The job is the hand lever of a spring clamp that grips a table's edge from below. The datum is its pivot, a 6 mm rivet between two cheeks 33 mm apart.

1. The table's edge is 12 mm inward, and its underside 5 mm below the pivot.
2. A rubber jaw pad, 18 mm long, sits on the lever, centred 23 mm inward.
3. A torsion spring, 21 mm across and 27 mm long, surrounds the rivet. One leg presses down on the lever, 22 mm below the pivot. Its torque rises from 3.5 N·m when closed to 4.7 N·m when open.
4. A fixed 6 mm rivet, 18 mm outward at the pivot's height, must stop the lever after 10 degrees of opening, and after 9 degrees of closing when off the table.
5. A hand squeezes the outer end with at most 60 N.

Quantity: 20,000 yearly.

The spring sets the width. It needs 27 mm inside and the cheeks allow 33 mm outside, so I fold a channel 32 mm wide from 1.5 mm DC01 sheet, with 29 mm inside. The spring's leg bears on its back.

At 60 N, the open spring needs a hand 78 mm from the pivot. The tail runs to 106 mm, and at 90 mm the hand feels about 52 N.

The flanges are 34 mm high around the pivot. They start 8 mm inward of it, 4 mm short of the table's edge. Under the table they drop to 13 mm, which leaves about 4.5 mm for rubber above them, as the closed lever lies 2.5 degrees tail down. Toward the tail they taper to 5 mm.

An upright slot in both flanges, 7 mm wide and 12 mm long, takes the stop rivet. Its two ends limit the stroke both ways, so the lever needs no other stop.

It is pierced, folded and parted in a progressive die.

The part in CadQuery (millimetres):

```python
"""Clamp lever. Origin on the back's outer face, 23.5 mm below the pivot; x points outward, along the tail."""

from math import radians, sin
import cadquery as cq

PLAY = 0.25
THIN_T = 1.5
END_PLAY = 4 * PLAY
RIVET_HOLE = 6.4

ARM_W = 36
STOP_PIN = 18
LEVER_TILT = 2.5
SQUEEZE = 10
RESERVE = 9
CLAMP_SPRING_SEAT = 22
PIN_DROP = THIN_T + CLAMP_SPRING_SEAT
LEVER_W, LEVER_NOSE = ARM_W - 2 * THIN_T - END_PLAY, 13
STOP_SLOT = (STOP_PIN, PIN_DROP + STOP_PIN * sin(radians(RESERVE + LEVER_TILT)) - 0.4,
             PIN_DROP - STOP_PIN * sin(radians(SQUEEZE - LEVER_TILT)) + 0.4, 7)  # x, top, bottom, width
LEVER_SIDE = [(-34, 0), (-34, LEVER_NOSE, 2), (-8, LEVER_NOSE, 2), (-8, 34, 7), (25, 34, 4), (50, 9, 70), (106, 5, 1), (106, 0)]


def outline(corners, width):
    body = (
        cq.Workplane("XZ", origin=(0, width, 0))
        .polyline([corner[:2] for corner in corners])
        .close()
        .extrude(2 * width)
    )
    for x, z, *radius in corners:
        if radius:
            body = body.edges(cq.selectors.NearestToPointSelector((x, 0, z))).fillet(*radius)
    return body


def channel(width, t, side, pins=()):
    """U bent from sheet, its back on z = 0, with pin holes (x, z, d) in the flanges."""
    inside = (
        cq.Workplane("XY")
        .box(400, width - 2 * t, 100 - 2 * t, centered=(True, True, False))
        .edges("|X")
        .fillet(t)
        .translate((0, 0, t))
    )
    part = (
        cq.Workplane("XY")
        .box(400, width, 100, centered=(True, True, False))
        .edges("|X")
        .fillet(2 * t)
        .cut(inside)
        .intersect(outline(side, width))
    )
    for x, z, d in pins:
        part = part.cut(cq.Workplane("XZ").center(x, z).circle(d / 2).extrude(width, both=True))
    return part


x, top, bottom, width = STOP_SLOT
stop_slot = (
    cq.Workplane("XZ")
    .center(x, (top + bottom) / 2)
    .slot2D(top - bottom + width, width, 90)  # the second rivet ends the stroke both ways
    .extrude(LEVER_W, both=True)
)
lever = channel(LEVER_W, THIN_T, LEVER_SIDE, pins=[(0, PIN_DROP, RIVET_HOLE)]).cut(stop_slot)

result = lever
```
